This shaft turns the shuttle magazine of a training machine and centres it when it is dropped on by hand. Datum: the lower face of the lower bearing, z up.

- Ball bearings, 12 mm bore, inner rings 15.8 across, at z 0 to 6 and 61.7 to 67.7, with a spacer between them.
- Below: a gear hub from z −31.8 to 0 and a 1.5 mm disc under it. Both have 12 mm bores, 10.5 over a flat, and must be clamped without play.
- A cover with an 18 mm hole at z 67.7 to 70.2.
- Turntable: stands at z 72.7, bore 12, held by a 3 mm cross pin at z 87.2.
- Magazine: floor at z 81.7 with a 30 mm cone, leading to a tube of 12.3 mm bore that starts 26 mm higher. The shaft guides it for the first 80 mm of lift.
- Loads: 36 N down, 2 N m of torque, 16 N m from a push on the magazine's top.
- Yearly need: 2,000.

One 12 mm shaft can run through bearings, gear, turntable and magazine, so I turn it in one piece from 11SMnPb30 and blacken it. It is 195 mm long, and each end is cut on a centre.

A 15.5 mm collar between z 67.7 and 72.7 does two jobs. Its lower face sits on the upper inner ring, and its upper face carries the turntable; it passes the cover's hole with 1.2 mm all round. An M4 thread in the foot pulls disc, gear, inner rings and spacer up against the collar, so one screw takes out all the play. The foot stops 0.3 mm short of the disc's lower face, so the screw's washer clamps the stack and not the shaft. A flat over the lowest 33 mm drives gear and disc.

The top reaches 80 mm above the magazine's floor and tapers to 6 mm over its last 14, so it finds the cone and then the tube.

16 N m bends the plain shaft to 95 MPa, and to about 165 at the pin's hole.

The model, in build123d:

```python
"""Spindle. The brief's datum, the lower face of the lower bearing, lies at z 220.3 here (SPINDLE_BEARING_Z)."""

import math
from build123d import *

def tan(angle):
    return math.tan(math.radians(angle))


PITCH = {3: 0.5, 4: 0.7, 5: 0.8, 6: 1, 8: 1.25}  # ISO coarse threads
NECK_TOP = 290.5
NECK_WALL = 2.5
DECK_Z = 222
PIN_D = 3
MAGAZINE_Z = 302
TABLE_H = 9
PIN_HIGH = 80
PIN_NOSE = 14
TABLE_PIN_Z = 14.5
SPINDLE_BLOCK_TOP = NECK_TOP - NECK_WALL
SPINDLE_D = 12
SPINDLE_AF = 10.5
INDEX_Z = 187
SPINDLE_COLLAR = 15.5
SPINDLE_BEARING_Z = DECK_Z - 1.7
UP = (0, 0, 1)
AFT = (-1, 0, 0)


def facing(at, way, x_way=None):
    """The place at a point whose z axis points that way."""
    return Location(Plane(at, x_dir=x_way, z_dir=way))


def outline(points, radius=0):
    """A polygon with its corners rounded; a third number gives a corner its own radius."""
    with BuildSketch(mode=Mode.PRIVATE) as sketch:
        with BuildLine():
            Polyline([p[:2] for p in points], close=True)
        make_face()
        for point in points:
            if corner := point[2] if len(point) > 2 else radius:
                fillet(sketch.vertices().sort_by_distance((*point[:2], 0))[0], corner)
    face = sketch.face()
    return face if face.normal_at().Z > 0 else -face


def turned(points, radius=0):
    """The solid of a half section (radius, z) about z."""
    return Solid.revolve(Plane.XZ * outline(points, radius), 360, Axis.Z)


def slab(plane, face, height, draft=0):
    """A face on a plane, extruded along its normal (or against it); draft makes it narrower as it goes."""
    if not draft:
        return Solid.extrude(plane * face, plane.z_dir * height)
    far = face.outer_wire().offset_2d(-abs(height) * tan(draft), Kind.INTERSECTION)
    return Solid.make_loft([plane * face.outer_wire(), plane.offset(height) * far], ruled=True)


def cut(*solids):
    add(list(solids), mode=Mode.SUBTRACT)


def hole(at, along, d, depth, blind=False, reamed=False, sink=0):
    return dict(at=tuple(at), along=along, d=d, depth=depth, blind=blind, reamed=reamed, sink=sink, tap=0)


def tapped(at, along, m, depth, blind=False):
    return dict(hole(at, along, m, depth, blind), tap=m)


def tap_drill(m):
    return round(m - PITCH[m] + 0.001, 1)


def drill(holes):
    """Cuts holes into the piece being built. Threads stand at their major diameter; a blind one has three pitches of pilot under it."""
    tools = []
    for h in holes:
        r, deep = h["d"] / 2, h["depth"]
        mouth = [(0, -0.5), (h["sink"] / 2 + 0.5, -0.5), (r, h["sink"] / 2 - r)] if h["sink"] else [(0, -0.5), (r, -0.5)]
        if h["blind"] and h["tap"]:
            pilot, floor = tap_drill(h["tap"]) / 2, deep + 3 * PITCH[h["tap"]]
            end = [(r, deep), (pilot, deep), (pilot, floor), (0, floor + pilot / tan(59))]
        elif h["blind"]:
            end = [(r, deep), (0, deep + r / tan(59))]
        else:
            end = [(r, deep + 0.5), (0, deep + 0.5)]
        tools.append(facing(h["at"], h["along"]) * turned(mouth + end))
    cut(*tools)


def oblong(x0, x1, y0, y1, radius=0):
    return outline([(x0, y0), (x1, y0), (x1, y1), (x0, y1)], radius)


TABLE_Z = MAGAZINE_Z - TABLE_H
SPINDLE_TOP = MAGAZINE_Z + PIN_HIGH
SPINDLE_R, SPINDLE_FOOT = SPINDLE_D / 2 - 0.005, INDEX_Z + 0.3  # g6
SPINDLE = [(SPINDLE_R - 0.4, SPINDLE_FOOT), (SPINDLE_R, SPINDLE_FOOT + 0.4), (SPINDLE_R, SPINDLE_BLOCK_TOP), (SPINDLE_COLLAR / 2, SPINDLE_BLOCK_TOP),
           (SPINDLE_COLLAR / 2, TABLE_Z), (SPINDLE_R, TABLE_Z), (SPINDLE_R, SPINDLE_TOP - PIN_NOSE), (3, SPINDLE_TOP)]
SPINDLE_FLAT_L = SPINDLE_BEARING_Z + 0.4 - SPINDLE_FOOT
SPINDLE_HOLE = tapped((0, 0, SPINDLE_FOOT), UP, 4, 11, blind=True)
SPINDLE_PIN_HOLE = hole((SPINDLE_R, 0, TABLE_Z + TABLE_PIN_Z), AFT, PIN_D, 2 * SPINDLE_R)

with BuildPart() as spindle:
    add(turned([(0, SPINDLE_FOOT), *SPINDLE, (0, SPINDLE_TOP)]))
    cut(slab(Plane.XY.offset(SPINDLE_FOOT), oblong(SPINDLE_AF - SPINDLE_R, 10, -6, 6), SPINDLE_FLAT_L))
    drill([SPINDLE_HOLE, SPINDLE_PIN_HOLE])

result = spindle.part
```
